The small lid over a vehicle inlet's two DC contacts needs a seal that also keeps the lid shut. Datum: midway between the two contact bores, on the housing's face.

1. Bores: 19.4 mm, at x = ±13.5 mm, rims rounded 0.3 mm. In each, a pin tip up to 6.4 mm wide ends 0.5 mm below the face.
2. The lid has a recess 1.5 mm deep above the face: an oval with 12.1 mm end radii about the bore centres, cut away inside a 31.6 mm radius centred 41.3 mm above the datum.
3. Behind the recess the lid is 2 mm thick, with four 4 mm holes, 6 mm above and below each bore centre.
4. The lid turns about a level axis 28.7 mm below the datum and 4 mm behind the face.
5. A finger pull of 5 to 30 N opens it.
6. Spray, sunlight, -30 to +50 °C.
7. 20,000 a year.

One piece has to seal two bores, grip them and stay in the lid. EPDM stands sun and ozone, and compression moulding lets the ribs strip out of the mould.

- **Plugs:** two hollow plugs reach 5 mm into the bores. Each has a rib 20.2 mm across, about 0.4 mm a side larger than the bore, which seals and gives the friction that holds the lid.
- **Hollow:** the 15 mm opening clears the pin tip and lets the wall give as the lid swings in on its arc. The end of each plug narrows to 17.2 mm to find the bore.
- **Base:** 1.5 mm thick, filling the recess with 0.1 mm to spare all round. It closes both plugs.
- **Fixing:** four studs with 4 mm necks and 6 mm tapered heads pull through the lid's holes and spread behind it, so no glue is needed. A bare head would leave nothing to pull by: its tip enters the 2 mm deep hole by only 0.2 mm before the head jams. So each head has a tail 3 mm thick and 12 mm long, which stands 10 mm out of the hole to be gripped and is trimmed off once the head is through.

The opening force depends on rubber friction and is to be tested.

The part in FreeCAD (millimetres):

```python
"""DC cover seal. Two hollow plugs on one base; their ribs seal in the DC bores and hold the cover shut.

The origin lies on the housing's face, 41.3 mm above the brief's datum, on the axis of the round AC cover; y is up, z points out of the housing.
"""

import FreeCAD as App
import Part
from FreeCAD import Vector

WALL = 2
PLAY = 0.2
FACE = 35  # the housing's face, measured from the same level as DC_COVER_TOP; the seal is drawn with z = 0 on it
DC_Y = -41.3
DC_PITCH = 27
DC_BORE = 19.4
DC_AT = [(-DC_PITCH / 2, DC_Y), (DC_PITCH / 2, DC_Y)]
AC_COVER_D = 50
DC_COVER_TOP = 38.5
SEAL_GAP = 6.6
DC_SEAL_W = 24.2
SEAL_DEPTH = 5
SEAL_RIB = 0.4
STUD_D, STUD_HEAD = 4, 6  # the seals button through their covers
TAIL_D, TAIL_L = 3, 12  # each stud is pulled through by its tail, which is then trimmed off
DC_STUDS = [(x, y + side * 6) for x, y in DC_AT for side in (-1, 1)]


def turned(*points):
    """A solid of revolution about z from (radius, z) points."""
    corners = [Vector(r, 0, z) for r, z in points]
    profile = Part.Face(Part.makePolygon(corners + corners[:1]))
    return Part.makeSolid(profile.revolve(Vector(0, 0, 0), Vector(0, 0, 1), 360))


def dc_oval(width, height):
    x, r = DC_PITCH / 2, width / 2
    low, high = DC_Y - r, DC_Y + r
    outline = Part.Wire([
        Part.LineSegment(Vector(-x, low, 0), Vector(x, low, 0)).toShape(),
        Part.Arc(Vector(x, low, 0), Vector(x + r, DC_Y, 0), Vector(x, high, 0)).toShape(),
        Part.LineSegment(Vector(x, high, 0), Vector(-x, high, 0)).toShape(),
        Part.Arc(Vector(-x, high, 0), Vector(-x - r, DC_Y, 0), Vector(-x, low, 0)).toShape(),
    ])
    return Part.Face(outline).extrude(Vector(0, 0, height))


def seal_stud(start, end):
    """A neck through the cover, a head that is pulled through and spreads over it, and the tail to pull it by"""
    tip = end + 1.4
    return turned((0, start), (STUD_D / 2, start), (STUD_D / 2, end), (STUD_HEAD / 2, end), (STUD_HEAD / 2, end + 0.4), (STUD_D / 2 - 0.3, tip),
                  (TAIL_D / 2, tip), (TAIL_D / 2, tip + TAIL_L), (0, tip + TAIL_L))


def dc_cover(width, margin, height):
    """An oval, cut back so that it keeps a margin from the AC cover."""
    ac_cover = Part.makeCylinder(AC_COVER_D / 2 + margin, height + 2, Vector(0, 0, -1))
    return dc_oval(width, height).cut(ac_cover)


bore, lip = DC_BORE / 2, -SEAL_DEPTH
plug = turned((bore - 2.2, 0), (bore - 2.1, lip), (bore - 1.1, lip), (bore + SEAL_RIB, lip + 1.8), (bore + SEAL_RIB, lip + 2.4), (bore - PLAY, lip + 3), (bore - PLAY, 0))
stud = seal_stud(DC_COVER_TOP - WALL - FACE, DC_COVER_TOP - FACE)
seal = dc_cover(DC_SEAL_W - PLAY, SEAL_GAP + PLAY / 2, DC_COVER_TOP - WALL - FACE)
plugs = [plug.translated(Vector(x, y, 0)) for x, y in DC_AT]
studs = [stud.translated(Vector(x, y, 0)) for x, y in DC_STUDS]

result = seal.multiFuse(plugs + studs).removeSplitter()
Part.show(result)
```
